Two 6805 ball bearings carry the turning tool flange of a small robot, and something must keep their outer rings apart.

- Housing bore: 37.01 mm.
- The facing sides of the bearings are 19 mm apart.
- The flat face of each outer ring runs from 33.5 to 36.4 mm diameter, where a 0.3 mm chamfer starts; inside the flat lies the seal.
- A separate sleeve, 28.4 mm outside, turns with the inner rings in the same space.
- The upper bearing's inner ring is pressed onto the flange's spindle with a tube that bears on that ring alone; its outer ring slides into the housing. No press force may go through the balls, so this part and the inner sleeve may differ in length by no more than the bearings' end play.
- In use, up to 120 N of downward pull on the tool passes from the upper outer ring to the lower one.
- One per robot, 400 a year.

Length is what counts here. If this ring and the inner sleeve differ by more than the bearings' end play, one bearing ring seats before the other and the balls take the press force. Both are therefore turned to 19 mm and lapped as a pair. Equal lengths would leave the play in, so the inner sleeve is lapped shorter than this ring by the end play of one bearing. That is measured on the lower one after its inner ring is pressed onto the spindle, because the press fit widens the ring and uses up part of the play. Pressing the upper inner ring down onto the sleeve then takes up the rest.

The bore is 33.6 mm, so the end faces touch only the outer rings and stay off the seals. That also leaves 2.6 mm all round the turning sleeve. The outside is 36.9 mm, which drops into the 37.01 mm housing by hand, and its edges have 0.3 mm chamfers.

The wall that remains is 1.65 mm thick, with 183 mm² of section. The 120 N pull puts 0.7 MPa on it, so strength doesn't decide the material. 6061-T6 turns cleanly and is light, which helps on a part that moves with the tool.

The model, in CadQuery:

```python
"""Bearing spacer."""

import cadquery as cq

WRIST_BEARING, WRIST_BEARING_Z = (25, 37, 7, 28.8), (-27, -1)  # 6805
SPACER_L = WRIST_BEARING_Z[1] - WRIST_BEARING_Z[0] - WRIST_BEARING[2]


def bearing_spacer_profile():
    skin = WRIST_BEARING[1] / 2 - 0.05
    return [(16.8, 0), (skin - 0.3, 0), (skin, 0.3), (skin, SPACER_L - 0.3), (skin - 0.3, SPACER_L), (16.8, SPACER_L)]


result = (
    cq.Workplane("XZ")
    .polyline(bearing_spacer_profile())
    .close()
    .revolve(360, (0, 0, 0), (0, 1, 0))
)
```
